Piston for a double-acting cylinder of 10 mm bore, hard anodised and polished. Datum: the face on which the opening air pushes; up is toward the rod.

1. It carries a 10 × 6 × 1.6 mm double-acting seal.
2. It carries a ring magnet, 9.5 × 6 × 1.5 mm, glued to an 8 mm washer. The rod clamps that washer on top.
3. The rod's M2.5 stud goes into a brass insert, 3.5 mm in diameter and 4 mm long, set hot. No air may pass there.
4. Below lies a rubber disc in a well of 6.5 mm diameter. Where the piston has to land, 0.4 mm past its closing stroke, the disc's face is 1.0 mm below the datum. The well's rim, by then 0.19 mm below the datum, must not be touched first.
5. The piston is screwed onto the rod from below, inside the bore.
6. Air force up to 63 N; a forced jaw may press the piston down with 210 N at rest. Stroke 8.1 mm, four cycles a second, greased once.
7. Make 5,000 a year.

Acetal runs well on the anodised bore with one greasing, and it keeps the moving mass low. I turn it rather than mould it, so that no parting line crosses the seal's groove and leaks.

Two lands of 9.9 mm diameter guide it, either side of a groove 1.9 mm wide. Above them a 5.9 mm spigot centres the magnet. The spigot stands 0.05 mm taller than the magnet, for the glue, so the clamping force goes through the insert and not through the brittle ring.

The insert's hole is blind, 4.3 mm deep, which keeps the two chambers apart. It is 3.2 mm across, 0.3 mm under the insert, so that the hot knurl sinks 0.15 mm into the acetal all round. In a hole of 3.5 mm, the insert's own size, the knurl would find no acetal to sink into, and the closing air could pull the piston off it. Below, a boss 5.9 mm across and 1 mm long reaches into the well and lands on the rubber before the rim is met. A slot 1.5 mm wide across the boss takes a screwdriver, which reaches the piston in its bore. About 1.2 mm of acetal remains between slot and hole.

The model, in build123d:

```python
"""Piston. Origin on the face that the opening air pushes. It is turned, so that no parting line crosses the seal's groove."""

from build123d import *

EDGE = 0.2
ENTRY = 0.3  # lead-in of the spigot
BORE = 10
PISTON_PLAY, LOWER_LAND, UPPER_LAND = 0.1, 1, 0.9
SEAL_BORE = 6
SEAL_GROOVE_W = 1.9
MAGNET_BORE = 6
MAGNET_H = 1.5
MAGNET_PLAY = 0.1
BOND_LINE = 0.05
BOSS_D, BOSS_H, DRIVER_SLOT_W, DRIVER_SLOT_DEPTH = 5.9, 1, 1.5, 0.8
INSERT_D = 3.5
INSERT_SINK = 0.3  # the hole is this much under the insert, whose hot knurl sinks into the acetal
INSERT_HOLE = 4.3
MAGNET_SHELF = LOWER_LAND + SEAL_GROOVE_W + UPPER_LAND
PISTON_H = MAGNET_SHELF + MAGNET_H + BOND_LINE
ON_BASE = (Align.CENTER, Align.CENTER, Align.MIN)


def half_section(points):
    """Half the section of a round piece, as (radius, z)."""
    with BuildSketch(Plane.XZ) as section:
        with BuildLine():
            Polyline(*points, close=True)
        make_face()
    return section.sketch


r, root, spigot, boss = (BORE - PISTON_PLAY) / 2, SEAL_BORE / 2, (MAGNET_BORE - MAGNET_PLAY) / 2, BOSS_D / 2
groove_top = LOWER_LAND + SEAL_GROOVE_W
with BuildPart() as piston:
    revolve(half_section([
        (0, -BOSS_H), (boss, -BOSS_H), (boss, 0), (r - EDGE, 0), (r, EDGE), (r, LOWER_LAND), (root, LOWER_LAND), (root, groove_top), (r, groove_top),
        (r, MAGNET_SHELF - EDGE), (r - EDGE, MAGNET_SHELF), (spigot, MAGNET_SHELF), (spigot, PISTON_H - ENTRY), (spigot - ENTRY, PISTON_H),
        (0, PISTON_H)]), Axis.Z)
    # Blind hole for the threaded insert
    with Locations((0, 0, PISTON_H)):
        Hole((INSERT_D - INSERT_SINK) / 2, INSERT_HOLE)
    # Slot for a screwdriver
    with Locations((0, 0, -BOSS_H)):
        Box(BORE, DRIVER_SLOT_W, DRIVER_SLOT_DEPTH, align=ON_BASE, mode=Mode.SUBTRACT)

result = piston.part
```
